The rear legs of an unmanned aircraft are one sprung strip under the belly, and this part anchors it inside. It fits between two bulkheads 96 mm apart, on a floor that is nearly flat and 3 to 4 mm higher at 34 from the centre line, and under a tray 48 above the floor. From the rear bulkhead, four M5 screws come up through the floor at 16 and 32, 20 to each side. A drain lies at 55 and an aerial at 72, both on the centre line; the aerial's lead comes from the right, 34 above the floor. A 5 mm fuel hose runs lengthwise 18 to the right of the centre line, 16 above the floor at the front bulkhead and 22 at the rear one, through grommets with 14 mm flanges. Standing, the legs carry 122 N. Dragging feet add 61 N lengthwise at ground level, 209 below the floor. Floor, bulkheads and tray can all be bonded to. Fuel may seep past. The quantity is 120 a year.

The drag decides the shape. It acts about 235 mm below the part's middle and tips it with 14 N m. A block glued to one bulkhead would be peeled off, so two webs span the full 96 mm. The moment becomes a pair of 150 N forces at the bulkheads. On web ends 4 mm thick and about 45 high that is 0.4 MPa of shear in the glue.

The screws enter a base 44 long, 68 wide and 14 high, which stops short of the drain and 1 mm below the fuel hose's rear grommet. Threaded inserts go in from above, into 6 mm bores 10 deep over 5.5 mm holes. The screws then draw them down, deeper into the plastic and not out of it. The step below them is only 0.25 mm wide and can't hold them alone: tipping on the strip's rear edge, 24 behind the front screws, the drag pulls 61 x 209 / (2 x 24) = 266 N on each of these, or 59 MPa on the step's 4.5 mm², and PA12 yields at about 48. The inserts must be knurled; over 10 mm of depth their grip then sees only 1.4 MPa of shear.

The webs rise to the tray and are bonded to it. Each has a 16 mm hole, the right one for the aerial's lead, and a notch at each lower front corner lets liquid reach the drain. The curved underside and the webs come in one print of PA12.

The model, in CadQuery:

```python
"""Bow block. Its two webs, bonded to the floor (the belly), the tray and both bulkheads, take the feet's drag to the bulkheads. The aerial's lead passes through the right one, and what leaks runs under their front corners to the drain.

x points forward, y to the left and z up. The rear bulkhead's face is at x = -304, the floor at z = -148.35 on the centre line.
"""

import math
import cadquery as cq

COWL_SEAM = -310
OVERRUN = 0.1  # a shell's surface runs this far past its seam
BELLY_WALL = 1.65
BELLY_HALF, BELLY_DEPTH = 92, 150
BELLY = [(741, 6, 7, 0.56), (722, 27, 24, 0.58), (672, 52, 48, 0.62), (595, 73, 68, 0.72), (540, 79, 75, 0.78), (505, 83, 100, 0.78),
         (465, 85.5, 142, 0.8), (420, 88, BELLY_DEPTH, 0.8), (350, 91, BELLY_DEPTH, 0.8),
         *[(x, BELLY_HALF, BELLY_DEPTH, 0.8) for x in (290, 180, 50, -80, -200, -278)], (-305, 87, BELLY_DEPTH, 0.81), (-370, 85, BELLY_DEPTH, 0.83),
         (-450, 80, BELLY_DEPTH, 0.84), (-520, 69, 142, 0.82), (-566, 50, 112, 0.8), (-586, 26, 70, 0.8)]
THIN, PLY, THICK = 3, 4, 6
TANK_X = -204
REAR_TRAY_Z = -97
AERIAL = (-232, 0)
BOW_X = -280
BOW_W = 32
BOW_SCREW = (8, 20)
BOW_BLOCK_Z = -134
PAD_HALF = 34
BOW_WEB, BOW_WEB_HOLE, COAX_Z = 4, 16, -114  # the block's webs, their holes, and the height of the aerial's lead


def blend(rows, u):
    """The row at u on a cubic B-spline that the rows steer."""
    k = max(0, min(int(u), len(rows) - 2))
    s, b, c = u - k, rows[k], rows[k + 1]
    a = rows[k - 1] if k else [2 * p - q for p, q in zip(b, c)]
    d = rows[k + 2] if k + 2 < len(rows) else [2 * q - p for p, q in zip(b, c)]
    weights = ((1 - s) ** 3, 3 * s ** 3 - 6 * s * s + 4, -3 * s ** 3 + 3 * s * s + 3 * s + 1, s ** 3)
    return [sum(w * v for w, v in zip(weights, column)) / 6 for column in zip(a, b, c, d)]


def cubic(points, t):
    weights = ((1 - t) ** 3, 3 * t * (1 - t) ** 2, 3 * t * t * (1 - t), t ** 3)
    return [sum(w * v for w, v in zip(weights, column)) for column in zip(*points)]


def solve(function, low, high):
    """Where the function passes zero."""
    f_low, f_high = function(low), function(high)
    if f_low * f_high > 0:
        return low if abs(f_low) < abs(f_high) else high
    while abs(f_high) > 1e-5:
        guess = high - f_high * (high - low) / (f_high - f_low)
        value = function(guess)
        low, f_low = (high, f_high) if value * f_high < 0 else (low, f_low / 2)
        high, f_high = guess, value
    return high


def arch(half, height, full, v):
    """y and height on half a round section, with draft at the seam."""
    y, z = cubic([(half, -OVERRUN), (0.98 * half, full * height), (full * half, height), (0, height)], 2 * min(v, 1 - v))
    return (y if v < 0.5 else -y), z


def belly(u, v):
    x, half, depth, full = blend(BELLY, u)
    y, z = arch(half, depth, full, v)
    return cq.Vector(x, y, -z)


def normal(surface, u, v):
    """The way out of the surface."""
    def across(w):
        return (surface(u + 1e-3, w) - surface(u - 1e-3, w)).cross(surface(u, min(w + 1e-4, 1)) - surface(u, max(w - 1e-4, 0)))
    return across(v).normalized() * math.copysign(1, across(0.5).z * surface(u, 0.5).z)


def inside(surface, u, v, inset):
    return surface(u, v) - normal(surface, u, v) * inset if inset else surface(u, v)


def station(rows, x):
    return solve(lambda u: blend(rows, u)[0] - x, 0, len(rows) - 1)


def lofted(surface, u0, u1, steps, inset=0):
    """The whole body between the surface and its seam."""
    wires = []
    for i in range(steps + 1):
        u = u0 + (u1 - u0) * i / steps
        square = (surface(u, 1) - surface(u, 0)).cross(cq.Vector(0, 0, 1)).normalized()
        curve = [inside(surface, u, k / 20, inset) for k in range(21)]
        if i in (0, steps):
            curve = [p - square * (p - surface(u, 0)).dot(square) for p in curve]
        wires.append(cq.Wire.assembleEdges([
            cq.Edge.makeSpline(curve, parameters=[float(k) for k in range(len(curve))]),
            cq.Edge.makeLine(curve[-1], curve[0]),
        ]))
    return cq.Solid.makeLoft(wires)


def block(x0, x1, y0, y1, z0, z1):
    return cq.Workplane("XY").box(x1 - x0, y1 - y0, z1 - z0, centered=False).translate((x0, y0, z0))


def belly_body(x0, x1, inset=0):
    """The belly between two stations as a solid, or the room inside it."""
    return cq.Workplane(obj=lofted(belly, station(BELLY, x1 + 8), station(BELLY, x0 - 8), 6, inset=inset))


part = block(COWL_SEAM + THICK, BOW_X + BOW_W / 2 + 4, -PAD_HALF, PAD_HALF, -BELLY_DEPTH - 1, BOW_BLOCK_Z)
for y in (-PAD_HALF, PAD_HALF - BOW_WEB):
    part = part.union(block(COWL_SEAM + THICK, TANK_X - PLY, y, y + BOW_WEB, -BELLY_DEPTH - 1, REAR_TRAY_Z - THIN))
part = part.intersect(belly_body(COWL_SEAM + THICK, TANK_X - PLY, BELLY_WALL + 0.05))

web_holes = (
    cq.Workplane("XZ")
    .pushPoints([(TANK_X - PLY, -BELLY_DEPTH), (AERIAL[0], COAX_Z)])
    .circle(BOW_WEB_HOLE / 2)
    .extrude(PAD_HALF, both=True)
)
part = part.cut(web_holes)

result = (
    part.copyWorkplane(cq.Workplane("XY", origin=(BOW_X, 0, BOW_BLOCK_Z)))
    .rarray(2 * BOW_SCREW[0], 2 * BOW_SCREW[1], 2, 2)
    .cboreHole(5.5, 6, 10)
)
```
